- Job: keep the metal back of a worn leg exoskeleton off the wearer's back.
- Datum: the spine's centreline, with heights above the hip axes. The metal faces lie in one plane.
- Lower plate: 210 mm wide, top edge at 285 mm.
- Upper plate: 130 mm wide, from 330 to 375 mm. Between the plates is a gap.
- Screw heads stand up to 3.3 mm proud and measure up to 10.5 mm across. They sit on the centreline at 268, 342 and 363 mm, and 42 mm to either side at 358 mm.
- Hip padding below reaches up to 250 mm.
- Load: the back leans and rubs on it in walking, through indoor clothes.
- Two are needed a year.

The pad has to cover the lower plate's top, the upper plate and the gap between them, and clear five screw heads. One piece of 10 mm foam does it all. It is knife-cut from sheet, since two a year justify no die, and glued to both plates.

It starts at 255 mm, 5 mm above the hip padding, and ends at 377 mm, 2 mm past the upper plate. The lower part is 210 mm wide like its plate. Above that it narrows to 134 mm, which covers the upper plate's edges by 2 mm a side.

Five 13 mm holes go right through over the heads. The foam then lies flat on the metal, and the tallest head stays 6.7 mm below the surface that the back touches. All outer corners are rounded.

CAD program (OpenSCAD, mm):

```openscad
// Back pad. Keeps yoke (the upper plate), back plate (the lower one) and their screw heads off the wearer's back.
// Drawn lying flat: x runs across from the spine, y is the height above the hip axes, and z = 0 is the glued face.

$fn = 96;

SIDES = [-1, 1];
BACK_PLATE_W = 210;
BACK_PLATE_Z = [130, 285];
BACK_PLATE_BOLTS_Z = [180, 268];
YOKE_W = 130;
YOKE_Z = [330, 375];
YOKE_BOLTS_Z = [342, 363];
YOKE_STRAP = [42, 358];
LINER_T = 10;
BACK_PAD_Z = [255, 377];    // the foam over yoke and back plate
HEAD_ROOM = 13;             // its holes round screw heads

low = BACK_PAD_Z[0];
high = BACK_PAD_Z[1];
wide = BACK_PLATE_W / 2;
narrow = YOKE_W / 2 + 2;

function unit(v) = v / norm(v);
function xy(corner) = [corner[0], corner[1]];

// The points of the arc that rounds a corner (x, y, radius) between its neighbours.
function corner_arc(before, corner, after) =
    let (
        at = xy(corner),
        radius = corner[2],
        back = unit(xy(before) - at),
        on = unit(xy(after) - at),
        half = acos(back * on) / 2,
        centre = at + unit(back + on) * radius / sin(half),
        start = at + back * radius / tan(half) - centre,
        from = atan2(start[1], start[0]),
        turn = sign(cross(on, back)) * (180 - 2 * half),
        steps = ceil($fn * abs(turn) / 360)
    )
    [for (i = [0 : steps]) centre + radius * [cos(from + turn * i / steps), sin(from + turn * i / steps)]];

// A face through corners (x, y, radius), counterclockwise.
module rounded(corners) {
    n = len(corners);
    polygon([
        for (k = [0 : n - 1])
            each corner_arc(corners[(k + n - 1) % n], corners[k], corners[(k + 1) % n])
    ]);
}

module head_hole(at) {
    translate(at) circle(d = HEAD_ROOM);
}

linear_extrude(height = LINER_T)
    difference() {
        rounded([
            [-wide, low, 8],
            [wide, low, 8],
            [wide, BACK_PLATE_Z[1] + 2, 15],
            [narrow, YOKE_Z[0], 30],
            [narrow, high, 10],
            [-narrow, high, 10],
            [-narrow, YOKE_Z[0], 30],
            [-wide, BACK_PLATE_Z[1] + 2, 15]
        ]);
        for (z = [BACK_PLATE_BOLTS_Z[1], YOKE_BOLTS_Z[0], YOKE_BOLTS_Z[1]])
            head_hole([0, z]);
        for (side = SIDES)
            head_hole([side * YOKE_STRAP[0], YOKE_STRAP[1]]);
    }
```
